Design the plate from which a drone's camera gimbal and landing legs hang. Measure everything from the vertical pan axis.

- Below, a shaft flange of 40 mm diameter bolts on with four M3 screws on a 32 mm circle; its 19.95 mm spigot centres it.
- Above, four rubber isolators sit 90 degrees apart, midway between those screws. Each has a bar 36 mm long and 6.35 mm wide, pointing outward, with M3 screws at 85 and 111 mm.
- On the same four lines, at 70 mm, a 5 mm safety post passes through and needs 3 mm of free play all round. A 16 mm buffer above and a 16 mm washer below must be able to land on the plate.

A hard landing on one foot, with drift, presses one buffer with about 200 N and pulls the opposite isolator, at 98 mm, with about 130 N. Dry outdoor use; 200 a year. Keep it light.

Four supports on a cross and one flange in the middle ask for an X-shaped plate. Phenolic laminate is light and routes from sheet without tooling, which suits 200 a year.

The arms are 16 mm wide at their tips, 118 mm out, and widen toward the centre, where bending grows. An 18 mm radius joins neighbouring arms. Each arm has a lightening window between 36 and 57 mm.

The pulled arm sets the thickness. Near the window's inner end about 28 mm of width remains, so 130 N x 58 mm on a 4 mm plate gives about 100 MPa. That is close to what this laminate bears in bending, so a drop test must prove it; at 3 mm the stress would be about 180 MPa.

The post holes are 11 mm, which gives the post 3 mm of play in the plate and leaves a 2.5 mm land under buffer and washer. The buffer sets how far out they stand. It hangs to 3 mm above the plate, beside the isolator's 6.35 mm high bar, which begins at 80 mm. With the post at 70 mm, the buffer would reach out to 78 mm and touch the bar after 2 mm, 1 mm short of the need. So the holes are at 68 mm, and the designer of the hub plate above, which carries the posts, is asked to move them in by the same 2 mm; that leaves 4 mm between buffer and bar. The two plates must change together: a post left at 70 mm would have only 1 mm of play outward in its hole. A 20 mm centre hole takes the flange's spigot.

CAD program (FreeCAD, mm):

```python
"""Carrier plate."""

import math
import FreeCAD as App
import Part
from FreeCAD import Vector

M3_CLEAR = 3.4
ISOLATOR_R = 98
BAR_L = 36
BAR_SCREW = 13
CARRIER_T = 4
CATCH_R = 68  # keeps the posts' buffers 4 mm clear of the isolator bars
CATCH_HOLE = 11
LARGE_PCD = 32
CARRIER_PILOT = 20


def turned(point, angle):
    """A point turned about the origin."""
    c, s = math.cos(math.radians(angle)), math.sin(math.radians(angle))
    return (point[0] * c - point[1] * s, point[0] * s + point[1] * c)


def circle_of(pcd, angles=(45, 135, 225, 315)):
    return [turned((pcd / 2, 0), a) for a in angles]


def outline(corners, radius):
    """A polygon with round corners; a third number gives a corner a radius of its own."""
    points = [Vector(c[0], c[1], 0) for c in corners]
    arcs = []
    for i, (x, y, *own) in enumerate(corners):
        r = own[0] if own else radius
        p = points[i]
        a = (points[i - 1] - p).normalize()
        b = (points[(i + 1) % len(points)] - p).normalize()
        half = a.getAngle(b) / 2
        length = r / math.tan(half)
        middle = p + (a + b).normalize() * (r / math.sin(half) - r)
        arcs.append((p + a * length, middle, p + b * length))
    edges = []
    for i, arc in enumerate(arcs):
        edges.append(Part.LineSegment(arcs[i - 1][2], arc[0]).toShape())
        edges.append(Part.Arc(*arc).toShape())
    return Part.Face(Part.Wire(edges))


def window(near, near_half, far, far_half, radius=4):
    return outline([(near, -near_half), (far, -far_half), (far, far_half), (near, near_half)], radius)


def hole(point, radius):
    """A cutter through the plate."""
    return Part.makeCylinder(radius, CARRIER_T + 2, Vector(point[0], point[1], -1))


ISOLATOR_HOLES = (ISOLATOR_R - BAR_SCREW, ISOLATOR_R + BAR_SCREW)

tip = ISOLATOR_R + BAR_L / 2 + 2
plate = outline([(*turned(p, 90 * k), r) for k in range(4) for p, r in (((tip, -8), 6), ((tip, 8), 6), ((26, 26), 18))], 0)
plate = plate.extrude(Vector(0, 0, CARRIER_T))

opening = window(36, 10, 57, 7).translated(Vector(0, 0, -1)).extrude(Vector(0, 0, CARRIER_T + 2))
cutters = [hole((0, 0), CARRIER_PILOT / 2)]
for k in range(4):
    cutters.append(opening.rotated(Vector(0, 0, 0), Vector(0, 0, 1), 90 * k))
    cutters.append(hole(turned((CATCH_R, 0), 90 * k), CATCH_HOLE / 2))
for point in circle_of(LARGE_PCD) + [turned((r, 0), 90 * k) for k in range(4) for r in ISOLATOR_HOLES]:
    cutters.append(hole(point, M3_CLEAR / 2))

result = plate.cut(cutters)
Part.show(result)
```
